In a 350 kg robot, this lever turns with the elbow's reducer and works the forearm through a rod. Sideways distances are from the robot's middle plane.

- Reducer: mounting face at 240 mm, 390 mm pilot 14 long, 24 M12 screws on a 416 mm circle. Its gears and input shaft reach in to 167 mm and run in grease.
- Rod: its pin lies 405 mm from the reducer's axis. The eye is 62 mm wide, centred at 106 mm. The 60 mm pin enters from outside, its 122 mm flange seated at 186 mm; a 60 mm sleeve enters from inside.
- Lower arm: a 120 x 165 x 27 roller bearing on the reducer's axis, centred at 106 mm, with a 130 mm seal outside it.
- At 154° from the arm it must land on the 80 mm buffer under the arm's foot, 182 mm from the axis and centred at 98 mm.
- At 26° from the arm its end and the rod's eye must land on the 80 mm buffer on the arm's back, centred at 106 mm. That buffer's face is 109 mm behind the line from the reducer's axis to the elbow.
- Swung 95° down from level, it must land beside the pin on the turret's two 80 mm buffers, centred at 64 and 165 mm.
- Load: 18 kN m; rod force 89 kN either way.
- 400 a year.

The crank joins a large grease room, a fork and a bearing journal. A ductile iron sand casting gives all three in one piece, with a core in the fork.

- The hub is 452 mm across, which leaves metal on both sides of the 416 mm screw circle. Its room is 80 mm deep and ends at 160 mm, 7 past the reducer's gears; in the middle a round recess goes 50 mm further, into the journal.
- The rod runs between two cheeks, about 43 and 32 mm thick and 73 mm apart, so the pin is held at both ends. A bridge under the rod carries the inner cheek. The pin bores are honed in line.
- The 120 mm journal stands in the rod's plane. There the bearing takes the 89 kN directly; the reducer's face is 134 mm away and would otherwise be tilted with 12 kN m.
- A cast lug inside the hub meets the buffer under the arm's foot; the ends of the two cheeks meet the turret's. On the arm's back the cheeks catch only the buffer's rim, by 3 and 4 mm; the rod's eye, which stands back 8 mm from their ends, takes the rest of the blow.
- The reducer face, journal, seal track and pin seats are machined; most of the rest stays as cast and is painted.

The model, in CadQuery:

```python
"""Crank."""

from math import acos, atan2, cos, hypot, radians, sin, tan
import cadquery as cq

CRANK = 405
STOCK = 4
DRAFT = 1.5
LEAD_IN = 0.8
THREAD_PITCH = {8: 1.25, 10: 1.5, 12: 1.75}
WAYS = {"+X": (1, 0, 0), "-X": (-1, 0, 0), "+Y": (0, 1, 0), "-Y": (0, -1, 0), "+Z": (0, 0, 1), "-Z": (0, 0, -1)}

SHOULDER_REDUCER = {"pilot": 390, "pilot_length": 14, "circle": 416, "screw": 12}
BEARINGS = {"NCF2924": (120, 165, 27)}
FLOAT = 0.02
SEALS = {"Crank seal": (130, 165, 13)}
SMALL_BUFFER = (80, 50)


def facing(side, x=0, y=0, z=0):
    """A place on a face that looks toward that side."""
    return cq.Plane(origin=(x, y, z), xDir=(0, 1, 0) if "X" in side else (1, 0, 0), normal=WAYS[side])


def ring(place, circle, count, first=0):
    return cq.Workplane(place).polarArray(circle / 2, first, 360, count)


def belt(circles):
    """The outline drawn anticlockwise round circles (x, y, r); a negative radius is a hollow."""
    lines = []
    for (x1, y1, r1), (x2, y2, r2) in zip(circles, circles[1:] + circles[:1]):
        a = atan2(y2 - y1, x2 - x1) - acos((r1 - r2) / hypot(x2 - x1, y2 - y1))
        lines.append(((x1 + r1 * cos(a), y1 + r1 * sin(a)), (x2 + r2 * cos(a), y2 + r2 * sin(a))))
    outline = cq.Workplane("XY").moveTo(*lines[0][0])
    for (_, b), (c, _) in zip(lines, lines[1:] + lines[:1]):
        outline = outline.lineTo(*b).tangentArcPoint(c, relative=False)
    return outline.close()


def pad(circles, height, r, draft=DRAFT):
    """A drafted cast pad standing on z = 0, its top edge rounded."""
    p = belt(circles).extrude(height, taper=draft)
    return p.faces(">Z").edges().fillet(r) if r else p


def pillow(circles, y0, parting, y1, r):
    """A cast plate with its outline in x and z, drafted both ways from the parting."""
    return (
        pad(circles, parting - y0, r)
        .union(pad(circles, y1 - parting, r).mirror("XY"))
        .rotate((0, 0, 0), (1, 0, 0), 90)
        .translate((0, parting, 0))
    )


def lathe(place):
    """A workplane through the place's axis: x is the radius, y runs along the place's z."""
    return cq.Workplane(cq.Plane(origin=place.origin, xDir=place.xDir, normal=-place.yDir))


def spun(place, points):
    """A round body about the place's z, through points (diameter, z) or (diameter, z, corner radius)."""
    corners = [(0, points[0][1]), *((q[0] / 2, q[1]) for q in points), (0, points[-1][1])]
    profile = cq.Sketch().polygon(corners + corners[:1])
    for d, z, r in (q for q in points if len(q) == 3):
        profile = profile.vertices(cq.selectors.NearestToPointSelector((d / 2, z, 0))).fillet(r).reset()
    return lathe(place).placeSketch(profile).revolve(360, (0, 0, 0), (0, 1, 0))


def boss(place, d, length, r=3):
    """A drafted round boss that ends in machining stock over the place."""
    return spun(place, [(d + 2 * (length + STOCK) * tan(radians(DRAFT)), -length), (d, STOCK, r)])


def land(place, size, rise=10):
    """The metal over a flat round face."""
    return cq.Workplane(place).circle(size / 2).extrude(rise)


def journal(place, size, keep, rise):
    """The metal round a spigot of diameter keep, with a lead-in at its end."""
    points = [(keep, 0), (size, 0), (size, rise + 1), (keep - 2 * LEAD_IN - 2, rise + 1), (keep, rise - LEAD_IN)]
    return lathe(place).polyline([(d / 2, z) for d, z in points]).close().revolve(360, (0, 0, 0), (0, 1, 0))


def bore(place, d, depth):
    """A fitted bore with a lead-in."""
    return spun(place, [(d, -depth), (d, -LEAD_IN), (d + 2 * LEAD_IN, 0)])


def drilled(place, d, depth):
    return cq.Workplane(place).circle(d / 2).extrude(-depth)


def tapped(seats, d, depth):
    """Threaded holes, their core drilled two pitches deeper."""
    pitch = THREAD_PITCH[d]
    thread = seats.circle(d / 2).extrude(-depth)
    core = seats.circle((d - pitch) / 2).extrude(-depth - 2 * pitch)
    return thread.union(core)


def pilot_bore(d):
    """The bore for a motor's or reducer's h7 pilot (G8)."""
    return round(d + 0.04 + d / 10000, 2)


HUB_FACE = 240
CRANK_END_R = 70
HUB_R, HUB_BACK, HUB_FLOOR = 226, 142, 160
ROD_Y, LINK_STRETCHED = -106, 154
CRANK_BEARING_Y = [ROD_Y + s * BEARINGS["NCF2924"][2] / 2 for s in (-1, 1)]
CRANK_SEAL_Y = CRANK_BEARING_Y[0] - 1.5 - SEALS["Crank seal"][2]


def hub_room(place):
    """The grease room behind a shoulder reducer."""
    d = SHOULDER_REDUCER["pilot"] - 2 * STOCK
    return spun(place, [(d - 4, HUB_FLOOR - HUB_FACE, 10), (d + 1, 20)])


PIN_REACH = 80
PIN_D = 60
PIN_CIRCLE = 94
PIN_FLANGE = 122
CRANK_HUB, CRANK_PIN_SEAT = facing("-Y", y=-HUB_FACE), facing("-Y", CRANK, ROD_Y - PIN_REACH)
CRANK_OUTLINE = [(0, 0, HUB_R - 14), (330, -290, -200), (CRANK, 0, CRANK_END_R), (322, 198, -125)]
CRANK_BOSS = facing("-Y", 293, ROD_Y - PIN_REACH - 4, -46)
ROD_GAP, INNER_CHEEK_FACE = (ROD_Y - 36, ROD_Y + 36), ROD_Y + 68
INNER_CHEEK = [(CRANK, 0, CRANK_END_R), (262, -14, 16), (262, -72, 16)]
CRANK_BRIDGE = [(332, -62, 14), (322, -34, 12), (262, -16, 14), (262, -70, 14)]
CRANK_LUG = [(-205, -10, 10), (-165, -82, 10), (-100, -66, 10), (-140, -10, 10)]  # from the buffer's face, as it lies when it meets it

NIPPLE_THREAD = 7
NIPPLE = facing("-Z", 0, -178, -HUB_R)
OUTLET = facing("-X", 0.5 - HUB_R, -178)
GREASE_WAY = 42

# The casting
crank = (
    spun(CRANK_HUB, [(134, -HUB_FACE - CRANK_BEARING_Y[1] - STOCK, 3), (140, -98, 6), (2 * HUB_R - 1, -98, 10), (2 * HUB_R, -82), (2 * HUB_R - 5, STOCK, 3)])
    .union(pillow(CRANK_OUTLINE, ROD_Y - PIN_REACH + 2, -158, -HUB_BACK - 1, 7))
    .union(boss(CRANK_PIN_SEAT, PIN_FLANGE + 1, 10))
    .union(boss(CRANK_BOSS, 34, 12))
    .union(pillow(CRANK_BRIDGE, -160, -158, ROD_GAP[1] + 12, 0))
    .union(pillow(INNER_CHEEK, ROD_GAP[1], ROD_GAP[1] + 8, INNER_CHEEK_FACE, 4))
    .union(
        pillow(CRANK_LUG, -156, -150, -60, 4)
        .translate((0, 0, -SMALL_BUFFER[1]))
        .rotate((0, 0, 0), (0, 1, 0), 90 - LINK_STRETCHED)
    )
)

# Its cored rooms
crank = (
    crank.cut(hub_room(CRANK_HUB))
    .cut(spun(CRANK_HUB, [(86, -130, 8), (90, -70)]))
    .cut(spun(CRANK_PIN_SEAT, [(PIN_D - 2 * STOCK, -165), (PIN_D - 2 * STOCK, 20)]))
)

CRANK_CUTS = [
    # reducer face, pilot and screws
    land(CRANK_HUB, 2 * HUB_R + 10),
    bore(CRANK_HUB, pilot_bore(SHOULDER_REDUCER["pilot"]), SHOULDER_REDUCER["pilot_length"] + 1),
    tapped(ring(CRANK_HUB, SHOULDER_REDUCER["circle"], 24, 7.5), SHOULDER_REDUCER["screw"], 23),
    # The pin is pressed into one cheek, and its sleeve slides in the other.
    land(CRANK_PIN_SEAT, PIN_FLANGE + 8),
    bore(CRANK_PIN_SEAT, PIN_D, 45),
    bore(facing("+Y", CRANK, INNER_CHEEK_FACE), PIN_D, 33),
    tapped(ring(CRANK_PIN_SEAT, PIN_CIRCLE, 4, 45), 8, 16),
    # equipment boss
    land(CRANK_BOSS, 42),
    tapped(cq.Workplane(CRANK_BOSS), 10, 16),
    # journal end, bearing journal and seal track
    land(facing("+Y", y=CRANK_BEARING_Y[1]), 144),
    journal(facing("+Y", y=CRANK_BEARING_Y[0]), 164, BEARINGS["NCF2924"][0] - FLOAT, BEARINGS["NCF2924"][2]),
    journal(facing("+Y", y=CRANK_SEAL_Y - 1), 174, SEALS["Crank seal"][0], CRANK_BEARING_Y[0] - CRANK_SEAL_Y + 1),
    # Mastering: each joint has a reamed hole on either side, and a two-pin gauge drops into the pair when the axis stands at its zero
    drilled(facing("+Z", 0, 20 - HUB_FACE, HUB_R - 1.5), 6, 8),
    # grease ports and ways
    tapped(cq.Workplane(NIPPLE), 10, NIPPLE_THREAD + 3),
    drilled(NIPPLE, 8, GREASE_WAY),
    tapped(cq.Workplane(OUTLET), 10, NIPPLE_THREAD + 3),
    drilled(OUTLET, 8, GREASE_WAY),
]

for feature in CRANK_CUTS:
    crank = crank.cut(feature, clean=False)

result = crank
```
